- Carries the flux of a 5000:5 A split current transformer round the busbars. It is opened at one joint by twisting the opposite short side through 28°.
- Lies midway in a rubber frame, 340 x 165 mm outside, 279 x 102 inside and 38.1 deep. Leave at least 9 mm on every side for coil and rubber.
- Winding: 996 turns, 15 V at 50 Hz. It stops 33 mm from the middle of each short side.
- Joint, heights from the middle of that short side: a channel with cheeks 6.75 mm apart covers -5 to +14, and is glued to the lower end. An M4 screw at +3 crosses the cheeks and the upper end, and must hold the joint shut.
- Magnetising current must stay near 0.5% of the primary.
- 1500 a year.

Twisting rules out a solid bar. The core is wound from 0.27 mm grain-oriented strip and bonded only at the joint, so that the strips slide. Over the 66 mm without winding each sees 80 000 x 0.27 x 0.489/66 = 160 MPa, against an estimated yield near 190.

The section is 19.1 x 6.5 mm, about 118 mm² of steel, which gives 15/(4.44 x 50 x 996 x 118 x 10⁻⁶) = 0.57 T. The ring follows the frame's middle line, 309.5 x 133.5 mm, with corners of R20 for winding on a mandrel.

It is cut once, at -3.5, inside the channel. The ground faces leave at most 0.05 mm of air, which costs 16 ampere-turns of 5000.

The 4.5 mm hole sits at +3.25, so the screw bears on its lower side and keeps the butt shut. Some 4.5 mm of steel remain between hole and cut.

The model, in build123d:

```python
"""Core."""

from build123d import *

LENGTH, HEIGHT, DEPTH = 340, 165, 38.1
WINDOW_L = 279
WINDOW_H = 102
END_W, LIMB_H = (LENGTH - WINDOW_L) / 2, (HEIGHT - WINDOW_H) / 2
CORE_W, CORE_T = 19.1, 6.5
CORE_Y, CORE_Z = (LENGTH - END_W) / 2, (HEIGHT - LIMB_H) / 2
CORE_R = 20
CUT_Z, AIR_GAP = -3.5, 0.05  # inside the sleeve; the gap is the most that the oiled faces leave when they touch
SCREW_Z = 3
SCREW_D = 4
SCREW_HOLE = 4.5  # in the free end
HOLE_Z = SCREW_Z + (SCREW_HOLE - SCREW_D) / 2  # drawbored: the screw bears on the hole's lower side and holds the butt shut


def ring(cover=0, radius=0, end=None):
    """The core's ring grown by cover; with an end, only what lies above that height."""
    half = CORE_T / 2 + cover
    with BuildPart() as part:
        with BuildSketch(Plane.YZ):
            RectangleRounded(2 * (CORE_Y + half), 2 * (CORE_Z + half), CORE_R + half)
            RectangleRounded(2 * (CORE_Y - half), 2 * (CORE_Z - half), CORE_R - half, mode=Mode.SUBTRACT)
        extrude(amount=CORE_W / 2 + cover, both=True)
        if end:
            fillet(part.edges().filter_by(Plane.YZ), radius)
            split(bisect_by=Plane.XY.offset(end))
    return part.part


BARE = ring()

with BuildPart() as core:
    add(BARE)
    with Locations((0, CORE_Y, CUT_Z)):
        Box(DEPTH, END_W, AIR_GAP, mode=Mode.SUBTRACT)
    with Locations(Pos(0, CORE_Y, HOLE_Z) * Rot(X=90)):
        Cylinder(SCREW_HOLE / 2, END_W, mode=Mode.SUBTRACT)

result = core.part
```
